We need a link for the tracks of a 275 g table robot, 16 links to a loop and 3,200 a year. Links hinge to one another on 1.75 mm round pins pushed in from one side, whose ends are then melted to 2.5 mm heads; the pin must stay put in one link and turn in the next. Under pull the pin pitch must be 12.5 mm.

The wheels, whose axis is the datum, have eight flats at 13.04 mm radius between flanges 17 mm apart and 14.8 mm in radius, which the pins' heads pass over. In the middle of each flat stands a four-sided pyramid tooth with a corner toward each flange, 6.6 mm across its base corners and 3.6 mm high. The table is 20.6 mm from the axis when a pin is directly below it.

A jammed drive pulls with 8 N, and a leaning hand can put 14 N on one link. Links bend 45° inward at each wheel. Use is indoors, on tables and mats.

The pull should run along the print layers, so the link is printed in PLA with its inner face on the bed and the tread up. It is 16 mm wide, leaving 0.5 mm to each flange, and 4 mm thick, which puts the pins on the wheel's pitch circle.

A 5 mm tongue runs in a 5.6 mm fork. The fork bore is 1.8 mm, a push fit with 0.05 mm of play, so it is the melted heads that keep the pin in; the tongue bore is 2.0 mm and turns. Both are drilled, 12.35 mm apart, and their play brings the pulled pitch to 12.5 mm. Beside the tongue bore, 8 N over 2 x 1 x 5 mm is 0.8 MPa.

The diamond window is 7.2 mm across its corners, 0.3 mm clear of the tooth at three of them; the fourth opens into the fork. A tread ridge 2.3 mm high reaches the table, and the window parts it into two pads. Each bore has a lead-in on the side the pin comes from.

The model, in build123d:

```python
"""Track link. The fork's pin lies along x through the origin, the tongue's at y = PITCH; the tread points to +z."""

from build123d import *

PITCH = 12.5  # pin to pin, with the hinges' play pulled out
LINK_W, LINK_T, LINK_EDGE = 16, 4, 0.4
TONGUE_W, FORK_GAP, FORK_DEPTH = 5, 5.6, 3.8
SHOULDER = 10.1  # from the fork's pin
WINDOW = 7.2  # across the corners
TREAD_H, TREAD_TOP, TREAD_HIP = 2.3, 1.2, 1.8
PIN_D, FORK_BORE, TONGUE_BORE, PIN_LEAD_IN = 1.75, 1.8, 2, 0.3  # 1.75 filament: a push fit in the fork, free in the tongue
FORK_BORE_Y, TONGUE_BORE_Y = (FORK_BORE - PIN_D) / 2, PITCH - (TONGUE_BORE - PIN_D) / 2  # set in by their play, so that a pulled link has the wheels' pitch
HIGH = (Align.CENTER, Align.CENTER, Align.MAX)

r = LINK_T / 2
with BuildPart() as link:
    with BuildSketch(Plane.YZ):
        SlotCenterPoint(((SHOULDER - r) / 2, 0), (0, 0), LINK_T)
    extrude(amount=LINK_W / 2, both=True)
    chamfer(link.faces().filter_by(Axis.X).edges(), LINK_EDGE)
    with BuildSketch(Plane.YZ):
        SlotCenterPoint((PITCH * 3 / 4, 0), (PITCH, 0), LINK_T)
    extrude(amount=TONGUE_W / 2, both=True)
    # The tread: one hipped ridge, which the window parts into two pads
    with BuildSketch(Plane.XY.offset(r)):
        with Locations((0, FORK_DEPTH)):
            Rectangle(LINK_W - 2 * LINK_EDGE, SHOULDER - r - FORK_DEPTH, align=(Align.CENTER, Align.MIN))
    with BuildSketch(Plane.XY.offset(r + TREAD_H)):
        with Locations((0, PITCH / 2)):
            Rectangle(LINK_W - 2 * TREAD_HIP, TREAD_TOP)
    loft(ruled=True)
    # Fork and diamond window, then the pin bores
    with BuildSketch():
        Rectangle(FORK_GAP, 2 * FORK_DEPTH)
        with Locations((0, PITCH / 2)):
            RegularPolygon(WINDOW / 2, 4)
    extrude(amount=LINK_T + TREAD_H, both=True, mode=Mode.SUBTRACT)
    # Each knuckle has a lead-in on the side that the pin comes from
    for y, bore, mouths in ((FORK_BORE_Y, FORK_BORE, (LINK_W / 2, -FORK_GAP / 2)), (TONGUE_BORE_Y, TONGUE_BORE, (TONGUE_W / 2,))):
        with Locations((0, y, 0)):
            Cylinder(bore / 2, LINK_W, rotation=(0, 90, 0), mode=Mode.SUBTRACT)
        with Locations(*[Plane((x, y, 0), z_dir=(1, 0, 0)) for x in mouths]):
            Cone(bore / 2, bore / 2 + PIN_LEAD_IN, PIN_LEAD_IN, align=HIGH, mode=Mode.SUBTRACT)

result = link.part
```
